A folding tripod has three arms that stop its legs from sliding apart. This part hinges one arm to one leg. Datum: the leg's inner face, under the hinge pin; x across the leg, y down it, z off the face.

- Hinge pin: M4 screw along x, at y 0, z 16.5.
- The arm is a channel with 27 mm between its walls, which straddle this part at the pin. It swings from level to hanging along the leg.
- The leg has two fixed outer tubes with flat faces at z 0, and pilot holes for 3.5 mm tapping screws at x ±25, y −6 and 14.
- Between them a third tube slides, its face at z −1. It must stay free.
- The level arm pulls with 160 N while the leg leans 26°.
- Outdoors, −10 to 40 °C; 12,000 a year.

The pull splits into 160 × cos 26° = 144 N off the leg and 70 N up it. The part must spread this over two thin tubes and leave the sliding one free.

I mould it in glass-filled nylon. A 62 × 32 mm plate, 3 mm thick, bridges both outer tubes and carries four 3.8 mm screw holes. It lies flat, so the sliding tube passes 1 mm below it.

Two ears stand inside the arm's channel, 26 mm over their outsides at the foot. The force up the leg tips them that way, so each ear's foot runs 16 mm down the leg as a gusset. At the pin an ear is 3.1 mm thick, and the pressure is 80 / (4 × 3.1) = 6.5 MPa.

One slide pin forms the 4.2 mm hole through both ears, which keeps the two in line. The ears taper by 1° so that they leave the mould.

CAD program (build123d, mm):

```python
"""Spreader bracket. X across, Y down the leg from the pin, Z off the leg's inner face."""

import math
from build123d import *

CUT, KEEP = Mode.SUBTRACT, Mode.INTERSECT
Z = Vector(0, 0, 1)


def sin(degrees):
    return math.sin(math.radians(degrees))


def cos(degrees):
    return math.cos(math.radians(degrees))


def tan(degrees):
    return math.tan(math.radians(degrees))


def polar(radius, degrees, centre=(0, 0)):
    return centre[0] + radius * cos(degrees), centre[1] + radius * sin(degrees)


def bearing(start, end):
    """The direction from one point of a sketch to another, in degrees."""
    return math.degrees(math.atan2(end[1] - start[1], end[0] - start[0]))


def rectangle(x0, y0, x1, y1, radius=0):
    return [(x0, y0, radius), (x1, y0, radius), (x1, y1, radius), (x0, y1, radius)]


DRAFT = 1
TUBE_FACE = 16
BRACKET_PIN, BRACKET_THICK = (-32.5, -484), 3
BRACKET_SCREWS = [(y, BRACKET_PIN[1] + z) for y in (-25, 25) for z in (-14, 6)]


def segments(corners):
    """The lines and arcs round an outline of corners (x, y) or (x, y, radius): (start, end, radius), positive where it turns left."""
    bends = []
    for before, corner, after in zip([corners[-1], *corners], corners, [*corners[1:], corners[0]]):
        here, radius = Vector(corner[:2]), corner[2] if len(corner) > 2 else 0
        come, go = (here - Vector(before[:2])).normalized(), (Vector(after[:2]) - here).normalized()
        turn = math.atan2(come.cross(go).Z, come.dot(go))
        reach = radius * math.tan(abs(turn) / 2)
        bends.append((here - come * reach, here + go * reach, math.copysign(radius, turn)))
    lines = [(bend[1], following[0], 0) for bend, following in zip(bends, [*bends[1:], bends[0]])]
    return [((a.X, a.Y), (b.X, b.Y), r) for pair in zip(bends, lines) for a, b, r in pair if (a - b).length > 1e-6]


def inset(corners, distance):
    """An anticlockwise outline moved inward."""
    moved = []
    for before, corner, after in zip([corners[-1], *corners], corners, [*corners[1:], corners[0]]):
        here, radius = Vector(corner[:2]), corner[2] if len(corner) > 2 else 0
        come, go = (here - Vector(before[:2])).normalized(), (Vector(after[:2]) - here).normalized()
        place = here + Z.cross(come + go) * (distance / (1 + come.dot(go)))
        moved.append((place.X, place.Y, radius and max(radius - distance * math.copysign(1, come.cross(go).Z), 0.3)))
    return moved


def arc_middle(start, end, radius):
    chord = math.dist(start, end)
    rise = abs(radius) - math.sqrt(max(radius**2 - chord**2 / 4, 0))
    return polar(math.copysign(rise, radius), bearing(start, end) - 90, ((start[0] + end[0]) / 2, (start[1] + end[1]) / 2))


def sketch(corners, plane=Plane.XY):
    edges = [Edge.make_three_point_arc(a, arc_middle(a, b, r), b) if r else Edge.make_line(a, b) for a, b, r in segments(corners)]
    return Face(Wire(edges)).moved(plane.location)


def prism(corners, start, end, draft=0, plane=Plane.XY, mode=Mode.ADD):
    """Extrudes an outline from one level of the plane to another, narrowing by the draft."""
    if draft:
        loft([sketch(corners, plane.offset(start)), sketch(inset(corners, abs(end - start) * tan(draft)), plane.offset(end))], ruled=True, mode=mode)
    else:
        extrude(sketch(corners, plane.offset(start)), end - start, dir=plane.z_dir, mode=mode)


def turned(profile, plane=Plane.XY, mode=Mode.ADD):
    """Revolves a profile of (radius, height) about the plane's normal."""
    revolve(sketch(profile, Plane(plane.origin, plane.x_dir, -plane.y_dir)), Axis(plane.origin, plane.z_dir), mode=mode)


def post(at, d, start, end, draft=0, plane=Plane.XY, mode=Mode.ADD):
    """A round boss or hole from one level of the plane to another, narrowing by the draft."""
    turned([(0, start), (d / 2, start), (d / 2 - abs(end - start) * tan(draft), end), (0, end)], plane.shift_origin(plane.from_local_coords(at)), mode)


pin = -BRACKET_PIN[0] - TUBE_FACE
with BuildPart() as part:
    prism(rectangle(-31, -12, 31, 20, 4), 0, BRACKET_THICK, DRAFT)
    for side in (-1, 1):
        with BuildPart(mode=Mode.PRIVATE) as ear:
            prism([(-5.8, 2), (16, 2), (5.5, pin + 5.5, 6), (-5.3, pin + 5.5, 5)], side * 8, side * 14, plane=Plane.YZ)
            prism(rectangle(side * 11.2 - 1.8, -9, side * 11.2 + 1.8, 20), 2, pin + 6, DRAFT, mode=KEEP)
        add(ear.part)
    post((0, pin), 4.2, -15, 15, plane=Plane.YZ, mode=CUT)
    for x, z in BRACKET_SCREWS:
        post((x, BRACKET_PIN[1] - z), 3.8, 0, BRACKET_THICK, mode=CUT)

result = part.part
```
